- Takes a sweeper fan's exhaust to vents in the right side panel.
- Datum: vehicle centreline, rear axle and ground.
- Fan outlet below: faces up at 1,098 mm height, from 290 to 401 mm right and 552 to 632 mm forward. The scroll is 2 mm aluminium, and a 6 mm hole at its foot drains it.
- Vents: from 607 to 1,105 mm forward, and 1,186 to 1,262 mm high.
- Finger grille: a flat plate that closes the duct. Its back leans inward by 15°, from 435 mm right at 1,100 mm height to 389 mm at 1,270.
- Roof edge above: 1,273 mm.
- Air: 0.25 m³/s, faintly dusty. Rain may blow in.
- 50 wanted each year.

The fan blows up through an opening 80 mm long, while the vents spread over nearly half a metre. A shallow trough joins them: 576 mm long, 172 mm high, open toward the vents. Air leaves the fan at about 28 m/s and can slow down before it turns outward.

The back wall stands 280 mm from the centreline, inboard of the fan's outlet. The floor has a window of 80 × 111 mm that matches this outlet. Rain that blows in runs off through it and leaves by the scroll's drain. Floor and top differ in depth, about 155 and 109 mm, and the end walls are cut at a slant, so the grille lies flat on all four edges.

Aluminium 5052, 2 mm thick, is light and welds to the scroll. The blank is laser-cut and bent up on four sides. Its corners are welded shut, and it is powder coated after welding.

CAD program (CadQuery, mm):

```python
"""Exhaust duct. A trough from the fan's outlet to the right-hand vents. The origin is the middle of its back, 280 right of the vehicle's centreline, 832 forward of the rear axle and 1184 above the ground; x runs forward, y up and z outward. The corners are drawn open, and are welded shut."""

from math import cos, radians, tan
import cadquery as cq

SKIN = 4
HALF_W = 445
LEAN = 15  # of the upper facets
SHOULDER = ((-430, 1145), (1400, 1118))  # (y, z) of the upper crease
TUBE = 25
CROSS_Y = (400.5, 790, 1048, 1380)
BULKHEAD_Y = CROSS_Y[0] - TUBE / 2
FAN_AT, FAN_OUTLET, FAN_TOP = (222, 893), (68, 179), 205
EXHAUST_X = 280
EXHAUST_Y = (544, 1120)
EXHAUST_TOP = 1270
EXHAUST_T = 2
EXHAUST_GAP = 10.5
FILTER_BOX = (284, 320, 160)
SCROLL_W = 80
FAN_PLATE_T = 4


def channel(plane, width, left, right, length, gauge, radius):
    """A sheet bent up along two edges, with walls of these heights; width and heights are outside sizes."""
    w, r = width / 2, gauge + radius
    return (
        cq.Workplane(plane)
        .moveTo(-w, left)
        .lineTo(-w, r)
        .tangentArcPoint((r, -r))
        .lineTo(w - r, 0)
        .tangentArcPoint((r, r))
        .lineTo(w, right)
        .lineTo(w - gauge, right)
        .lineTo(w - gauge, r)
        .tangentArcPoint((-radius, -radius))
        .lineTo(r - w, gauge)
        .tangentArcPoint((-radius, radius))
        .lineTo(gauge - w, left)
        .close()
        .extrude(length / 2, both=True)
    )


def shoulder_z(y):
    (y0, z0), (y1, z1) = SHOULDER
    return z0 + (z1 - z0) * (y - y0) / (y1 - y0)


def facet_x(y, z, inset):
    return HALF_W - (z - shoulder_z(y)) * tan(radians(LEAN)) - inset / cos(radians(LEAN))


EXHAUST_Z = FAN_AT[1] + FAN_TOP
GRILLE_INSET = SKIN + EXHAUST_GAP + EXHAUST_T


def grille_x(z):
    """The back of the grille, which leans as the vents do."""
    return facet_x(sum(EXHAUST_Y) / 2, z, GRILLE_INSET)


t, back = EXHAUST_T, EXHAUST_X
low, high = grille_x(EXHAUST_Z + t) - back, grille_x(EXHAUST_TOP) - back
foot, head = grille_x(EXHAUST_Z + 2 * t + 0.5) - back, grille_x(EXHAUST_TOP - 2 * t - 0.5) - back
scroll = sum(EXHAUST_Y) / 2 - BULKHEAD_Y - FILTER_BOX[2] - FAN_PLATE_T

width, height = EXHAUST_Y[1] - EXHAUST_Y[0], EXHAUST_TOP - EXHAUST_Z
relief = 2 * t + 0.5  # at each end of a wall
long, short = width - 2 * relief, height - 2 * relief

# Lower and upper walls
sides = channel("YZ", height, low, high, long, t, t)

# End walls, sloped to the grille
slope = (
    cq.Workplane("YZ")
    .polyline([(-short / 2, 0), (short / 2, 0), (short / 2, head), (-short / 2, foot)])
    .close()
    .extrude(width, both=True)
)
ends = channel("XZ", width, low, low, short, t, t).intersect(slope)

# Opening for the fan's outlet, in the lower wall
outlet = (
    cq.Workplane("XY")
    .box(SCROLL_W, 4 * t, FAN_OUTLET[1] - FAN_OUTLET[0])
    .edges("|Y")
    .fillet(2)
    .translate((SCROLL_W / 2 - scroll, -height / 2, FAN_AT[0] + sum(FAN_OUTLET) / 2 - back))
)

result = sides.union(ends).cut(outlet)
```
